Along each side of a rover's bolted frame, two upright posts between the corners meet the long rails. Each of these joints gets a plate on the outside that ties post and rail together. The origin is where the two slot centre lines cross; x runs along the rail, and the post runs toward −y.

- Rail and post: aluminium profile 40 wide, with slots for M8 nuts on x = 0 and y = 0. The nuts are 22 long.
- A 1.5 mm side skin lies between profile and plate and can be drilled to suit.
- The rail's outer edge is at y = 20; nothing may pass it.
- A screw head of 10 sits on the post at y = −95.
- Load: up to 981 N along the post, one wheel's load when the rover stands on two.
- Upper and lower joints at either end should take the same plate.
- Sixteen a year.

Two screws on the rail keep the plate from turning, and one on the post ties the post to it. The rail's pair sits 40 mm apart, which leaves 18 mm between the nuts, and the post's screw 45 mm below their line.

The outline follows those three holes: 80 mm wide at the rail, narrowing to 30 at its foot. It ends at y = 17 and y = −60, clear of the rail's edge and the screw head. Being symmetrical, it has no hand; turned by 180 degrees it serves the lower joints.

The plate is 3 mm 5052, laser-cut flat. At the post's hole, 46 mm of width less 9 leaves 112 mm², so 981 N gives 9 MPa. The grip matters more: at a friction of 0.2 the M8 screw must clamp with 4.9 kN, which it does easily. Corners are rounded to 4 mm and tumbled, since hands pass here.

The part in CadQuery (millimetres):

```python
"""Gusset."""

import cadquery as cq

CLEAR = {3: 3.4, 4: 4.5, 5: 5.5, 6: 6.6, 8: 9.0}
GUSSET_T, GUSSET_PITCH, GUSSET_DROP = 3, 40, 45
GUSSET = [(-40, 17), (-40, -14), (-15, -60), (15, -60), (40, -14), (40, 17)]

GUSSET_SCREWS = [(-GUSSET_PITCH / 2, 0), (GUSSET_PITCH / 2, 0), (0, -GUSSET_DROP)]

gusset = (
    cq.Workplane("XY")
    .polyline(GUSSET)
    .close()
    .extrude(GUSSET_T)
    .edges("|Z")
    .fillet(4)
    .faces(">Z")
    .workplane(origin=(0, 0, GUSSET_T))
    .pushPoints(GUSSET_SCREWS)
    .hole(CLEAR[8])
)

result = gusset
```
